- The part joins three things at the side of a machine's handlebar: the bar, a cross tube that carries a console and a folded mast, and a stay down to the frame.
- Datum: middle of the cross tube's top face; x ahead, z up, in mm.
- Cross tube: 38.1 mm square. Its end butts against the part's inner face.
- Bar: 22.2 mm round tube touching the part's outer face. Its centreline runs level at z = -20 from x = -55 to 105, then slopes down ahead at 56°, with a 60 mm bend radius.
- Stay: a flat bar 32 mm wide against the inner face, held by an M8 bolt at (-33, -70).
- Load: half of the 350 N allowed for the folded mast on bumps, mostly passing from cross tube to stay. It presses on a mast rest at (25, 215), rearward and 58° below level, so it also twists the cross tube, by 18 N m at each end. The bar's foot stands on the deck at (314, -419); the stay is upright, with a single bolt at each end.
- 120 a year, for outdoor use.

All three neighbours meet in one upright plane, so a flat plate joins them without a fold. It is 3.04 mm S235, cut by laser, tumbled, and painted after welding.

The load path is short, but the stay's bolt takes more than 175 N, since the mast presses high up. That force is 148 N down and 93 N back. With the bar's foot taken as a hinge, the stay holds (148 × 289 + 93 × 634) / 347 = 293 N, and the hole bears it at 293 / (8 × 3.04) = 12 MPa, which is little for S235. The bolt sits some 50 mm below the cross tube. The plate only has to reach there, so its rear part ends at x = -60 and z = -95. That leaves 25 mm or more from the centre of the 9 mm hole to each edge.

Ahead, the plate follows the bar round its bend and down the slope to z = -225. The bar is thus welded on both legs of the bend, and the cross tube can't rock on it. The top edge stands 4 mm above the cross tube, which gives a ledge for that weld. The underside is cut away at a slant between stay and bar. All corners have a 12 mm radius.

CAD program (CadQuery, mm):

```python
"""Handlebar cheek, drawn flat: y here is the brief's z, and the thickness runs along z."""

import cadquery as cq

T30 = 3.04
CLEAR = {3: 3.4, 4: 4.5, 5: 5.5, 6: 6.6, 8: 9, 10: 11, 12: 13.5}  # ISO 273 clearance holes
CONSOLE_X = -1035
CONSOLE_Z = 805
STAY_X = -1068
STAY_BOLT_ZS = (278, 735)

cheek = (
    cq.Workplane("XY")
    .polyline([(235, -225), (205, -130), (125, 4), (-60, 4), (-60, -95), (40, -95), (180, -225)])
    .close()
    .extrude(T30)
    .edges("|Z")
    .fillet(12)
    .faces(">Z")
    .workplane(origin=(0, 0, 0))
    .pushPoints([(STAY_X - CONSOLE_X, STAY_BOLT_ZS[1] - CONSOLE_Z)])
    .hole(CLEAR[8])
)

result = cheek
```
